- Keeps a sheet-metal chain guard at its distance from a swinging arm on a tracked vehicle.
- The arm's outer face and the guard's inner face are parallel, 47 mm apart.
- An M8 screw runs through each post from the guard into the arm, tightened to about 12 kN.
- Positions along the arm, from the drive shaft's axis: 90 mm on the centre line, and 124 mm at 25 mm to either side.
- The chain's two runs pass 43 mm above and below the centre line. The slack one sags by 4 mm, and neither may touch anything.
- Mud, water and kicks from rubble.
- 360 a year.

The post is a plain distance piece round a screw, so I saw it from S235 tube and weld it to the guard. That way three loose spacers can't get lost when the guard comes off.

Tube of 16 × 3 leaves a 10 mm bore, 1 mm clear all round the M8 screw. Its ring of metal is π/4 × (16² − 10²) = 123 mm². The screw's 12 kN presses it with 98 MPa, well under yield, so the guard doesn't work loose by crushing its posts.

The length is the full 47 mm gap, cut square at both ends. The two outer posts reach 25 + 8 = 33 mm from the centre line, which leaves 10 mm to the chain, and 6 mm where it sags toward them.

The part in build123d (millimetres):

```python
"""Guard post."""

from build123d import *

TRACK_W = 315
ARM_T = 8
ARM_GAP = 100
ARM_HALF = ARM_GAP / 2 + ARM_T
GUARD_W = 420
GUARD_POST = (16, 3)


def facing(origin, z_dir, x_dir):
    return Plane(origin=origin, x_dir=x_dir, z_dir=z_dir)


def outline_of(points):
    """A polygon whose face looks up, whichever way round its points go."""
    area = sum(a[0] * b[1] - a[1] * b[0] for a, b in zip(points, [*points[1:], points[0]]))
    Polygon(*(points if area > 0 else points[::-1]), align=None)


def turned(steps, edge=0.5, on=Plane.XY, mode=Mode.ADD):
    """Revolves a half section of (diameter, z), given out along the bottom and up the outside; square outer corners are chamfered."""
    section, points = [Vector(d / 2, z) for d, z in steps], []
    for a, b, c in zip([section[-1], *section], section, [*section[1:], section[0]]):
        u, v = (b - a).normalized(), (c - b).normalized()
        square = edge and b.X > 0 and u.cross(v).Z > 0.999 and min((b - a).length, (c - b).length) > 2.2 * edge
        points += [b - u * edge, b + v * edge] if square else [b]
    with BuildSketch(facing(on.origin, -on.y_dir, on.x_dir)) as half:
        outline_of([(p.X, p.Y) for p in points])
    revolve(half.sketch, Axis(on.origin, on.z_dir), mode=mode)


def shaft(start, *lands, bore=0, edge=0.5):
    """A stepped round from z = start; each land is (diameter, the z at which it ends)."""
    steps, z = [(bore, start)], start
    for d, end in lands:
        steps, z = steps + [(d, z), (d, end)], end
    turned(steps + [(bore, z)], edge)


with BuildPart() as post:
    shaft(0, (GUARD_POST[0], GUARD_W - TRACK_W - ARM_HALF), bore=GUARD_POST[0] - 2 * GUARD_POST[1], edge=0)

result = post.part
```
